Floor and one end wall of a hanging control box, in a greenhouse; five a year. Datum: the pan axis on the underside, y along the box.

- Cover around it: 212 mm between its walls, 110.5 to its roof, ends at y ±150. The wall closes the −y end.
- Held by M4 threads in four posts at x ±101, y ±115.
- A turning camera head hangs here, about 3 kg with its bearing housing: a 46 mm spigot and four M4 on a 66 mm circle, at 45° to the box.
- Belt motor: four M4, 82 × 22 apart, about y −72.5, movable by 1.5 either way from outside.
- Through the floor: an M5 sensor in an 8 mm opening at (42, 0), charging socket 8 at (−70, −6), fuse 12 at (0, −135), switches 6 at x 27, 43 and 59, y −122, and an inertial unit's two M3 at x 82, y −55 and −30.
- At least 1,200 mm² of vents that drips from above don't enter; condensate must drain.

Floor and wall are one bent sheet, so the edge between them has no seam and needs no fastening. I choose 1.5 mm 304 stainless, laser-cut, because the underside stays wet and is full of openings that the laser cuts at once.

The head's 30 N hangs at the middle of a 230 mm span: 30 × 230 / 4 = 1,725 N mm. Across the pan axis the holes leave at least 149 mm of width, which gives 31 MPa at most.

The floor is 211.4 mm wide, to slide into 212. The wall is narrower, 209 mm above its lowest part, and stops 1.5 mm below the roof. Notches 3 mm above the bend separate the two widths.

Twenty slots of 26 × 3 mm sit low in the wall and open 1,520 mm². The motor's holes are slots 7.5 mm long, which gives the belt its 3 mm of adjustment. Two 6 mm holes drain the floor. In holes of 2.5 mm, surface tension would carry 4 × 0.072 / 0.0025 = 115 Pa, or 12 mm of water; less the sheet and the hanging drop, about 9 mm could stand over them. At 6 mm it carries only 5 mm, of which the sheet and the drop take up 4.5.

CAD program (FreeCAD, mm):

```python
"""Tray. The floor, with the vented end wall bent up from it; its slots let the belt be tightened from outside."""

import math
import FreeCAD as App
import Part
from FreeCAD import Vector

SIDES = (-1, 1)
CLEAR = {2.5: 2.9, 3: 3.4, 4: 4.5, 5: 5.5, 6: 6.6, 8: 9}
BOX_W = 215
BOX_L = 300
BOX_H = 112
SKIN = 1.5
TRAY_PLAY, WALL_GAP, WALL_SET_BACK = 0.3, 1.5, 1
RELIEF_Z, RELIEF_L = 6, 4
VENT_L, VENT_W, VENT_PITCH_X, VENT_PITCH_Z, VENT_COLUMNS, VENT_ROWS, VENT_Z = 26, 3, 37.5, 7, 5, 4, 25
POST = 10
POST_Y = 115
POST_X = BOX_W / 2 - SKIN - POST / 2
FUSE_AT, FUSE_D = (0, -135), 12
TOGGLE_X, TOGGLE_Y, TOGGLE_D = (27, 43, 59), -122, 6
CHARGE_AT, CHARGE_D = (-70, -6), 8
IMU_AT = (82, -42.5)
IMU_HOLES = 25
WEEP_D = 6  # surface tension would hold water over smaller holes
FLANGE_SPIGOT_D = 46
FLANGE_SCREWS = 66
BELT_CENTRES = 72.47
BRIDGE_SCREWS = (82, 22)
BRIDGE_SLOT = 7.5
SENSOR_X = 42
SENSOR_HOLE = 8


def grid(pitch, at=(0, 0)):
    """The four corners of a hole pattern."""
    return [(at[0] + i * pitch[0] / 2, at[1] + j * pitch[1] / 2) for i in SIDES for j in SIDES]


def polar(r, angle):
    return r * math.cos(math.radians(angle)), r * math.sin(math.radians(angle))


def folded(y_end, y_wall, top, t, r, x):
    """The section, at x, of a sheet with its end wall bent up at inside radius r; y_wall is the wall's outer face."""
    cy, cz = y_wall + t + r, t + r
    outer, inner = polar(r + t, 225), polar(r, 225)

    def line(a, b):
        return Part.LineSegment(Vector(x, *a), Vector(x, *b)).toShape()

    def arc(a, b, c):
        return Part.Arc(Vector(x, *a), Vector(x, *b), Vector(x, *c)).toShape()

    return Part.Face(Part.Wire([
        line((y_end, 0), (cy, 0)),
        arc((cy, 0), (cy + outer[0], cz + outer[1]), (y_wall, cz)),
        line((y_wall, cz), (y_wall, top)),
        line((y_wall, top), (y_wall + t, top)),
        line((y_wall + t, top), (y_wall + t, cz)),
        arc((y_wall + t, cz), (cy + inner[0], cz + inner[1]), (cy, t)),
        line((cy, t), (y_end, t)),
        line((y_end, t), (y_end, 0)),
    ]))


def slot(length, width, depth):
    """A slot along x, centred on the origin and extruded up."""
    a, r = (length - width) / 2, width / 2
    wire = Part.Wire([
        Part.LineSegment(Vector(-a, -r, 0), Vector(a, -r, 0)).toShape(),
        Part.Arc(Vector(a, -r, 0), Vector(a + r, 0, 0), Vector(a, r, 0)).toShape(),
        Part.LineSegment(Vector(a, r, 0), Vector(-a, r, 0)).toShape(),
        Part.Arc(Vector(-a, r, 0), Vector(-a - r, 0, 0), Vector(-a, -r, 0)).toShape(),
    ])
    return Part.Face(wire).extrude(Vector(0, 0, depth))


def hole(at, r):
    return Part.makeCylinder(r, 3 * SKIN, Vector(at[0], at[1], -SKIN))


FLANGE_HOLES = [polar(FLANGE_SCREWS / 2, a) for a in (45, 135, 225, 315)]
BRIDGE_HOLES = grid(BRIDGE_SCREWS, (0, -BELT_CENTRES))
IMU_SCREWS = [(IMU_AT[0], IMU_AT[1] + side * IMU_HOLES / 2) for side in SIDES]
CORNERS = grid((2 * POST_X, 2 * POST_Y))

inside, wall_y, top = BOX_W / 2 - SKIN, WALL_SET_BACK + SKIN / 2 - BOX_L / 2, BOX_H - SKIN - WALL_GAP
half_w = inside - TRAY_PLAY
tray = folded(BOX_L / 2, wall_y - SKIN / 2, top, SKIN, SKIN, -half_w).extrude(Vector(2 * half_w, 0, 0))

cuts = []
vent = slot(VENT_L, VENT_W, 2 * SKIN)
upright = App.Rotation(Vector(1, 0, 0), 90)
for i in range(VENT_COLUMNS):
    for j in range(VENT_ROWS):
        x = (i - (VENT_COLUMNS - 1) / 2) * VENT_PITCH_X
        z = VENT_Z + (j - (VENT_ROWS - 1) / 2) * VENT_PITCH_Z
        cuts.append(vent.transformed(App.Placement(Vector(x, wall_y + SKIN, z), upright).toMatrix()))
for side in SIDES:
    for w, h in ((2 * WALL_GAP, top), (2 * (WALL_GAP + RELIEF_L), SKIN)):
        cuts.append(Part.makeBox(w, 2 * SKIN, h, Vector(side * inside - w / 2, wall_y - SKIN, RELIEF_Z)))

cuts.append(hole((0, 0), FLANGE_SPIGOT_D / 2 + 0.15))
cuts += [hole(p, CLEAR[4] / 2) for p in CORNERS + FLANGE_HOLES]
bridge_slot = slot(BRIDGE_SLOT, CLEAR[4], 3 * SKIN).rotated(Vector(0, 0, 0), Vector(0, 0, 1), 90)
cuts += [bridge_slot.translated(Vector(x, y, -SKIN)) for x, y in BRIDGE_HOLES]
cuts += [hole(p, CLEAR[3] / 2) for p in IMU_SCREWS]
cuts += [hole((-x, y), WEEP_D / 2) for x, y in IMU_SCREWS]
for at, d in ((FUSE_AT, FUSE_D), (CHARGE_AT, CHARGE_D), ((SENSOR_X, 0), SENSOR_HOLE), *(((x, TOGGLE_Y), TOGGLE_D) for x in TOGGLE_X)):
    cuts.append(hole(at, d / 2 + 0.1))

result = tray.cut(cuts).removeSplitter()
Part.show(result)
```
